The hollow foot of a floor-standing robot is open underneath, and dust must be kept from the belt drive and wiring inside. This part closes it.

- Datum: centre of the round opening, radius 110 mm.
- Recess round the opening: 252 mm diameter, 5.5 mm deep from the sole. Nothing may stand below the sole.
- Blind M4 threads in the recess on a 236 mm circle, at ±22.5°, ±77.5°, ±112.5° and ±157.5° from the rear. Button heads are 2.2 mm high.
- A foam gasket lies between, held at 1 mm by shims at the screws.
- No load except the gasket's pressure.
- Dry to damp floor, IP54.
- 300 a year.

Height settles this part. Of the 5.5 mm recess, the gasket takes 1 mm and the screw heads 2.2 mm, which leaves 2.3 mm. A 1.9 mm sheet keeps the heads 0.4 mm above the sole.

The foam pushes the sheet away between screws, and the widest gap between two of them is 2 × 118 × sin 27.5° = 109 mm. I take steel, which is about three times as stiff as aluminium at the same thickness. It is zinc plated against the damp floor.

The shape is a plain disc, laser cut, 250 mm across, so it drops into the recess with 1 mm all round. Eight 4.5 mm holes follow the threads and leave 4.75 mm of metal to the edge. There are no bends or pressed ribs, so no tool is needed.

The model, in OpenSCAD:

```openscad
// Base cover, as it lies in the robot: x points to the rear, the opening's centre is at x = 12, and z = 0 is the face toward the floor.

$fn = 96;

THIN = 1.9;
M4_CLEAR = 4.5;

HATCH_X = 12;
HATCH_R = 110;
HATCH_LAP = 16;
HATCH_CIRCLE = 236;
HATCH_ANGLES = [22.5, 77.5, 112.5, 157.5];  // each way from the rear; the second pair stands under the wall of the robot's hollow base

module hatch_bolts() {
    for (a = HATCH_ANGLES, side = [1, -1])
        rotate(side * a)
            translate([HATCH_CIRCLE / 2, 0])
                children();
}

module cover() {
    translate([HATCH_X, 0, 0])
        linear_extrude(THIN)
            difference() {
                circle(HATCH_R + HATCH_LAP - 1, $fn = 360);
                hatch_bolts() circle(d = M4_CLEAR);
            }
}

cover();
```
